Needed 3,000 times a year, this piece closes the front of a bearing block and clamps two bearings by pressing on the front outer ring, 26 mm outside, whose face is the datum. The block's 26 H6 bore ends 2 mm out from there, or up to 2.5 mm with the narrowest bearings, at a face that runs at least 18 mm from the axis up, down and sideways, with four M3 threads on a 23 mm square; socket screws with heads 5.5 x 3 mm pull with 2.2 kN each, and all of that force must reach the ring, while screw thrust pushes outward with up to 3 kN. It also carries a 22 x 5 mm shaft seal that runs on a 12 mm collar, and must clear a turning nut whose 14 mm nose starts 7 mm out and whose 17 mm body starts at 8 mm.

All the screw force has to go through the ring, so the plate must never touch the block. A 2.2 mm spigot holds it 0.2 mm clear. The spigot is turned 0.5 mm longer, then its face is ground to suit the very pair of bearings that it will clamp: pairs differ by up to 0.5 mm, more than the 0.2 mm gap can take up, so cover and pair stay together from then on.

It is C45 bar. Spigot and seal seat are turned in one chucking, so the seal runs true to the bore; outline and holes are milled afterwards. The spigot is 25.97 mm in diameter, a clearance fit.

The seal seat is 7 deep against a 1 mm shoulder. That puts the seal's outer face 6 mm from the ring, 1 mm short of the nut's nose, or 0.5 mm with the narrowest bearings.

The plate is 32.4 square and 5.8 thick. Counterbores 3.3 deep sink the heads and leave 2.5 mm under them. With the corners cut 3.6, the thinnest wall round a counterbore is 0.85 mm, below the edge breaks.

The part in OpenSCAD (millimetres):

```openscad
// Cover. The spigot's face, which bears on the outer ring, lies on z = 0.

$fn = 96;

EDGE = 0.3;  // round on outer edges
EDGE_BREAK = 0.2;  // the chamfer that it is tumbled from
M3_CLEAR = 3.4;
BEARING_D = 26;
BEARING_W = 8;
SEAL_D = 22;
SEAL_W = 5;  // width and section
SEAL_STOP_D = 20;  // bore of the shoulders that the seals are pressed against
FRONT_SEAL_DEPTH = SEAL_W + 2;  // sunk clear of the nut's nose, also with the narrowest pair
SEAL_LEAD = 0.4;  // lead-in of the seats: width a side
SEAL_CONE = 60;  // lead-in of the seats: included angle
LENGTH = 24;
REAR_WALL = 6;  // behind the bearings
SEAT_DEPTH = LENGTH - REAR_WALL;
COVER_W = 32.4;
COVER_CORNER = 3.6;
COVER_OUT = 6;
COVER_GAP = 0.2;  // under the plate, so that the screws clamp the outer rings
SPIGOT_D = BEARING_D - 0.03;  // the middle of 26 f7
SPIGOT_CHAMFER = 0.2;
SPIGOT_ROOT = 0.4;
SPIGOT_H = SEAT_DEPTH - 2 * BEARING_W + COVER_GAP;  // turned 0.5 longer, and ground to suit the pair
COVER_H = SPIGOT_H - COVER_GAP + COVER_OUT;
SCREW_SPAN = 23;
COUNTERBORE_D = 6.5;
COUNTERBORE_DEPTH = 3.3;
eps = 0.01;

// Ball with true poles, so that the plate's faces come out at full size.
module ball(r) {
    rotate_extrude($fn = 32)
        intersection() {
            circle(r, $fn = 32);
            translate([0, -r]) square([r, 2 * r]);
        }
}

// Square plate with cut corners, rounded on all edges.
module plate() {
    far = COVER_W / 2 - EDGE;
    near = COVER_W / 2 - COVER_CORNER - EDGE * (sqrt(2) - 1);
    hull()
        for (z = [SPIGOT_H + EDGE, COVER_H - EDGE], sx = [-1, 1], sy = [-1, 1], p = [[far, near], [near, far]])
            translate([sx * p[0], sy * p[1], z]) ball(EDGE);
}

// Spigot with its chamfer and the fillet at its root.
module spigot() {
    r = SPIGOT_D / 2;
    rotate_extrude()
        polygon(concat(
            [[0, 0], [r - SPIGOT_CHAMFER, 0], [r, SPIGOT_CHAMFER]],
            [for (i = [0:24]) let (a = 180 - i * 90 / 24)
                [r + SPIGOT_ROOT * (1 + cos(a)), SPIGOT_H - SPIGOT_ROOT * (1 - sin(a))]],
            [[r + SPIGOT_ROOT, SPIGOT_H + eps], [0, SPIGOT_H + eps]]
        ));
}

// Through bore and the seal's seat with its lead-in.
module seal_bore() {
    slope = tan(SEAL_CONE / 2);
    lead_h = SEAL_LEAD / slope;
    translate([0, 0, -eps]) cylinder(d = SEAL_STOP_D, h = COVER_H + 2 * eps);
    translate([0, 0, COVER_H - FRONT_SEAL_DEPTH]) cylinder(d = SEAL_D, h = FRONT_SEAL_DEPTH + eps);
    translate([0, 0, COVER_H - lead_h])
        cylinder(r1 = SEAL_D / 2, r2 = SEAL_D / 2 + SEAL_LEAD + eps * slope, h = lead_h + eps);
}

// Counterbored screw hole, its rim chamfered.
module screw_hole() {
    r = COUNTERBORE_D / 2;
    translate([0, 0, SPIGOT_H - 1]) cylinder(d = M3_CLEAR, h = COVER_H - SPIGOT_H + 1 + eps);
    translate([0, 0, COVER_H - COUNTERBORE_DEPTH]) cylinder(r = r, h = COUNTERBORE_DEPTH + eps);
    translate([0, 0, COVER_H - EDGE_BREAK])
        cylinder(r1 = r, r2 = r + EDGE_BREAK + eps, h = EDGE_BREAK + eps);
}

difference() {
    union() {
        plate();
        spigot();
    }
    seal_bore();
    for (x = [-1, 1], y = [-1, 1])
        translate([x * SCREW_SPAN / 2, y * SCREW_SPAN / 2, 0]) screw_hole();
}
```
